This bracket hangs a fixed leg under the right-hand rail, as seen from the front, of a small table robot.

- Datum: the rail bolt's centre, on the underside of the rail's web.
- The rail's channel is 6.2 mm wide and 3.9 mm deep, open downwards. An M3 bolt with a head 1.65 mm high holds the bracket in it.
- The leg hangs on an M3 hip bolt, which lies 9.5 mm behind the datum and 9.2 mm below it.
- The leg's mounting face is there 1.3 mm inward of the rail's centre line and leans 3°, so that the foot toes in.
- The leg's top bears on the rail and takes the vertical load.
- Load: 5 N in any horizontal direction at the ground, 44 mm below the datum, with no lasting bend.
- Indoors; must not rust in children's hands.
- 10,000 a year.

The two bolts are nearly square to each other and 9.5 mm apart along the rail, so the bracket is a foot in the channel with a tab turned down beside its end. The foot is 6 mm wide in the 6.2 mm channel, which stops it turning on its single bolt.

I stamp it from 1.5 mm S355 strip, zinc plated. A relief notch at the bend would be the usual way to free the tab, but it would cut into the foot where the load passes. Instead the bend fades into the foot over 4.2 mm and the strip keeps its full section. This needs a forming tool, with trimming and piercing after it.

The foot's full section has a modulus of 6 × 1.5² / 6 = 2.25 mm³, so 5 N × 44 mm gives 98 MPa and 18 N would bring it to yield. The holes are weaker: 5 × 44 / 1.05 = 210 MPa at the foot's, 5 × 35 / 0.98 = 180 MPa at the tab's. Both stay below 355 MPa.

The model, in FreeCAD:

```python
"""Right hip bracket. The tab's bend runs out into the foot without a relief, so the strip keeps its full section.

It is drawn upside down: x points ahead, y inward and z down. The origin lies 9.5 mm straight behind the brief's datum, at the same height.
"""

import math
import FreeCAD as App
import Part
from FreeCAD import Vector

HOLE = 3.2  # clears M3, ISO 273 fine
STRIP_T, STRIP_W, STRIP_R = 1.5, 5.8, 1.2  # steel brackets: thickness, width, inner bend radius
STRIP_END, STRIP_CORNER = 3.1, 1  # a hole's centre to the bracket's end, corner radius
TOE_IN = 3  # degrees
HIP_W = 6  # the foot, which lies in the rail's channel
HIP_CORNER = 2.3  # from the foot's centre line to the tab
HIP_DROP = 9.1  # along the tab to the hip bolt: the leg's top then bears on the rails
HIP_REACH = 9.5  # the foot's hole, ahead of the hip bolt
HIP_RUN_OUT = 4.2  # over this length the tab's bend fades into the foot


def along(corner, angle, run):
    """The point (y, z) that lies run from a corner, on a flange that rises at angle."""
    return corner[0] + run * math.cos(math.radians(angle)), corner[1] + run * math.sin(math.radians(angle))


def end_corners(part, thickness, *ends):
    """The two short edges at each end (x, y, z) of a strip."""
    short = [e for e in part.Edges if isinstance(e.Curve, Part.Line) and abs(e.Length - thickness) < 1e-3]
    return [e for end in ends for e in sorted(short, key=lambda e: (e.CenterOfMass - Vector(*end)).Length)[:2]]


HIP_ANGLE = 90 - TOE_IN
HIP_BEND = HIP_CORNER - (STRIP_R + STRIP_T) * math.tan(math.radians(HIP_ANGLE / 2))  # where the foot's flat ends
HIP_FADE = [(STRIP_W / 2 + HIP_RUN_OUT * k / 4, (1 + math.cos(math.pi * k / 4)) / 2) for k in range(5)]  # x, and the share of the bend that is left


def hip_line(share, depth):
    """Start, middle and end (y, z) of the foot's curled edge, depth inside its outer face."""
    if not share:
        return [(HIP_BEND + (HIP_W / 2 - HIP_BEND) * k / 2, depth) for k in range(3)]
    turn = share * math.radians(HIP_ANGLE)
    length = turn * (STRIP_R + STRIP_T / 2) + (1 - share) * (HIP_W / 2 - HIP_BEND)
    outer = length / turn + STRIP_T / 2
    return [(HIP_BEND + (outer - depth) * math.sin(turn * k / 2), outer - (outer - depth) * math.cos(turn * k / 2)) for k in range(3)]


def hip_section(x, share):
    outer = [Vector(x, *p) for p in hip_line(share, 0)]
    inner = [Vector(x, *p) for p in hip_line(share, STRIP_T)]
    edges = []
    for (start, middle, end), following in ((outer, inner[2]), (inner[::-1], outer[0])):
        curve = Part.Arc(start, middle, end) if share else Part.LineSegment(start, end)
        edges += [curve.toShape(), Part.LineSegment(end, following).toShape()]
    return Part.Wire(edges)


corner, flat, front = (HIP_CORNER, 0), HIP_FADE[-1][0], HIP_REACH + STRIP_END
tab_end = along(corner, HIP_ANGLE, HIP_DROP + STRIP_END)

# The bent strip
side = -STRIP_W / 2
outer = [Vector(side, *p) for p in hip_line(1, 0)]
inner = [Vector(side, *p) for p in hip_line(1, STRIP_T)]
tip = Vector(side, *tab_end)
inner_tip = Vector(side, *along(tab_end, HIP_ANGLE + 90, STRIP_T))
heel, inner_heel = Vector(side, -HIP_W / 2, 0), Vector(side, -HIP_W / 2, STRIP_T)
section = Part.Wire([
    Part.LineSegment(heel, outer[0]).toShape(),
    Part.Arc(*outer).toShape(),
    Part.LineSegment(outer[2], tip).toShape(),
    Part.LineSegment(tip, inner_tip).toShape(),
    Part.LineSegment(inner_tip, inner[2]).toShape(),
    Part.Arc(*inner[::-1]).toShape(),
    Part.LineSegment(inner[0], inner_heel).toShape(),
    Part.LineSegment(inner_heel, heel).toShape(),
])
strip = Part.Face(section).extrude(Vector(STRIP_W, 0, 0))

# The foot, and the bend that fades into it
foot = Part.Face(Part.makePolygon([
    Vector(0, -HIP_W / 2, 0),
    Vector(front, -HIP_W / 2, 0),
    Vector(front, HIP_W / 2, 0),
    Vector(flat, HIP_W / 2, 0),
    Vector(flat, HIP_BEND, 0),
    Vector(0, HIP_BEND, 0),
    Vector(0, -HIP_W / 2, 0),
])).extrude(Vector(0, 0, STRIP_T))
fade = Part.makeLoft([hip_section(*row) for row in HIP_FADE], True, True)

bracket = strip.fuse(foot).removeSplitter()
bracket = bracket.fuse(fade).removeSplitter()
bracket = bracket.makeFillet(STRIP_CORNER, end_corners(bracket, STRIP_T, (0, *tab_end), (front, 0, STRIP_T / 2)))

# The bolt holes, square to the foot and to the tab
square = Vector(0, *along((0, 0), HIP_ANGLE + 90, 1))
hip_bolt = Vector(0, *along(corner, HIP_ANGLE, HIP_DROP))
for place, axis in ((Vector(HIP_REACH, 0, 0), Vector(0, 0, 1)), (hip_bolt, square)):
    bracket = bracket.cut(Part.makeCylinder(HOLE / 2, 3 * STRIP_T, place - axis * STRIP_T, axis))

result = bracket
Part.show(result)
```
